Between the wrist servo of a rover's arm and the servo that rolls the gripper sits this link. The wrist axis is the datum: the horn's face lies 19.5 mm to one side, with four M2 threads on a 16 mm circle, a 4 mm pivot screw stands on the other side, and the case sweeps 19.3 mm round the axis. The roll servo's output points forward, square to the wrist axis and 46 mm below it. Its case, 33 mm thick and 36 high, is centred 6 mm behind the axis and runs 39 mm towards the pivot's side, with M2 threads in its front and rear faces, 33 mm from the output and 8 above and below it. Either servo stalls at 2.6 N·m; two links are needed a year.

Two servos lie square to each other here, so the link has to grip in two directions. That suits a print, in PETG, laid on its edge so that the layers run along the ears.

Two 4 mm ears hold the wrist servo, one on its horn and one on a bush. A 4 mm wall joins them 24 mm below the axis, clear of the case, and the roll servo lies against its underside. Two cheeks hang from the wall and hold that case near its end, through holes for bonded steel sleeves.

The cheeks stand outside the pivot's ear. Left square, they would pass the roll servo's 2.6 N·m through a short stretch of bare wall: 2,600 / (39 x 4² / 6) = 25 MPa before any corner effect. So each cheek has a haunch, 10 mm long and 6 high, that runs on under the ear. I still estimate a peak of 30 MPa against the print's 35, so this link needs a stall test.

The part in FreeCAD (millimetres):

```python
"""Wrist fork. The roll servo lies across it, under its wall."""

import math
import FreeCAD as App
import Part
from FreeCAD import Vector

BUSH_PRESS = 0.03
LEAD_IN = 0.3


class SMALL:
    """Small servo"""
    wide, long, thick, nose = 36, 51, 33, 12
    circle, thread = 16, 2
    rows, across = (19, 33), 8


HORN = 3
ARM_D = 26
WALL = 4
FORK = 24
ARM_IN = SMALL.thick / 2 + HORN
TAIL = SMALL.long - SMALL.nose
SOCKET = 12  # depth to which a link grips a servo's case
LINER_D, LINER_PLAY, IDLER_BUSH = {2: 4, 2.5: 4.5}, 0.1, 5.5
WRIST_Y, WRIST_Z = 6, -FORK - WALL - SMALL.wide / 2
HAUNCH_L, HAUNCH_H, HAUNCH_R = 10, 6, 8  # haunches carry the roll servo's cheeks on under the idler ear
WAYS = {"x": Vector(1, 0, 0), "y": Vector(0, 1, 0), "z": Vector(0, 0, 1)}
SIDES = (-1, 1)


def sin(degrees):
    return math.sin(math.radians(degrees))


def cos(degrees):
    return math.cos(math.radians(degrees))


def spot(axis, u, v, level):
    """The point (u, v) of a drawing that lies across axis at level."""
    return {"x": Vector(level, u, v), "y": Vector(u, level, v), "z": Vector(u, v, level)}[axis]


def ring(diameter, count=4, start=45):
    return [(diameter / 2 * cos(start + k * 360 / count), diameter / 2 * sin(start + k * 360 / count)) for k in range(count)]


def outline(corners, axis, level, inset=0):
    """A wire through corners (x, y) or (x, y, radius). To be inset, they must run clockwise."""
    points, runs = [Vector(c[0], c[1], 0) for c in corners], []
    for k, (corner, p) in enumerate(zip(corners, points)):
        a, b = (points[k - 1] - p).normalize(), (points[(k + 1) % len(points)] - p).normalize()
        r, half = corner[2] if len(corner) > 2 else 0, math.degrees(a.getAngle(b)) / 2
        middle = (a + b).normalize()
        if inset:
            shift = math.copysign(inset, a.cross(b).z)  # negative at an inner corner
            p = p + middle * (shift / sin(half))
            r = r - shift if r else 0
        reach = r * cos(half) / sin(half)
        run = (p + a * reach, p + middle * (r / sin(half) - r), p + b * reach) if r else (p, p, p)
        runs.append([spot(axis, q.x, q.y, level) for q in run])
    edges = []
    for before, run in zip(runs[-1:] + runs, runs):
        if (run[0] - before[2]).Length > 1e-6:
            edges.append(Part.LineSegment(before[2], run[0]).toShape())
        if (run[0] - run[2]).Length > 1e-6:
            edges.append(Part.Arc(*run).toShape())
    return Part.Wire(edges)


def prism(corners, axis, a, b):
    """Extrudes an outline from a to b along "x" (drawn in y, z), "y" (in x, z) or "z" (in x, y)."""
    return Part.Face(outline(corners, axis, a)).extrude(WAYS[axis] * (b - a))


def holes(d, points, axis, a, b):
    return [Part.makeCylinder(d / 2, b - a, spot(axis, u, v, a), WAYS[axis]) for u, v in points]


def seat(d, at, axis, a, b, mouths=()):
    """A bore from a to b, with a lead-in at each of mouths."""
    tools = holes(d, [at], axis, a, b)
    for end in mouths:
        inward = WAYS[axis] * (-1 if end == b else 1)
        tools.append(Part.makeCone(d / 2 + LEAD_IN, d / 2, LEAD_IN, spot(axis, *at, end), inward))
    return tools


def flared(corners, axis, back, front, edge=0.6):
    """Extrudes an outline from back to front, and chamfers it all round at the front."""
    start = front - math.copysign(edge, front - back)
    rim = Part.makeLoft([outline(corners, axis, start), outline(corners, axis, front, edge)], True, True)
    return prism(corners, axis, back, start).fuse(rim)


ARM_OUT = ARM_IN + WALL


def span(servo):
    """From a servo's middle to the inner and the outer face of a fork's ear."""
    return servo.thick / 2 + HORN, servo.thick / 2 + HORN + WALL


def fork(servo, length, throat=FORK):
    """Two ears that reach to -length: one is screwed to the horn, the other's bush turns on a shoulder screw."""
    half, (inner, outer) = ARM_D / 2, span(servo)
    ear = [(-half, half, half), (half, half, half), (half, -length), (-half, -length)]
    tools = holes(LINER_D[servo.thread] + LINER_PLAY, ring(servo.circle), "x", inner, outer)
    tools += holes(5, [(0, 0)], "x", inner, outer)
    tools += seat(IDLER_BUSH - BUSH_PRESS, (0, 0), "x", -outer, -inner, [-outer])
    parts = []
    for s in SIDES:
        parts.append(flared(ear, "x", s * outer, s * inner).cut(tools))
        parts.append(prism([(s * (inner + 1), 3.5 - throat), (s * (inner + 1), -throat), (s * (inner - 2.5), -throat)], "y", -half, half))
    return parts


under, front, back = -FORK - WALL, WRIST_Y - ARM_IN, WRIST_Y + ARM_IN
edge, low = SOCKET - TAIL, WRIST_Z - ARM_D / 2
toe = edge + HAUNCH_L

wall = prism([(ARM_OUT, -ARM_D / 2), (ARM_OUT, ARM_D / 2), (toe, back), (-TAIL, back), (-TAIL, front), (toe, front), (toe, -ARM_D / 2)], "z", under, -FORK)
cheek = [(-TAIL, under + 1), (toe, under + 1), (toe, under), (edge, under - HAUNCH_H, HAUNCH_R), (edge, low, 4), (-TAIL, low, 4)]
cheeks = [flared(cheek, "y", front, front + HORN - 0.1), flared(cheek, "y", back, back - HORN + 0.1)]

link = wall.fuse(fork(SMALL, FORK + WALL) + cheeks)
link = link.cut(holes(LINER_D[SMALL.thread] + LINER_PLAY, [(-SMALL.rows[1], WRIST_Z + s * SMALL.across) for s in SIDES], "y", front, back))

result = link.removeSplitter()
Part.show(result)
```
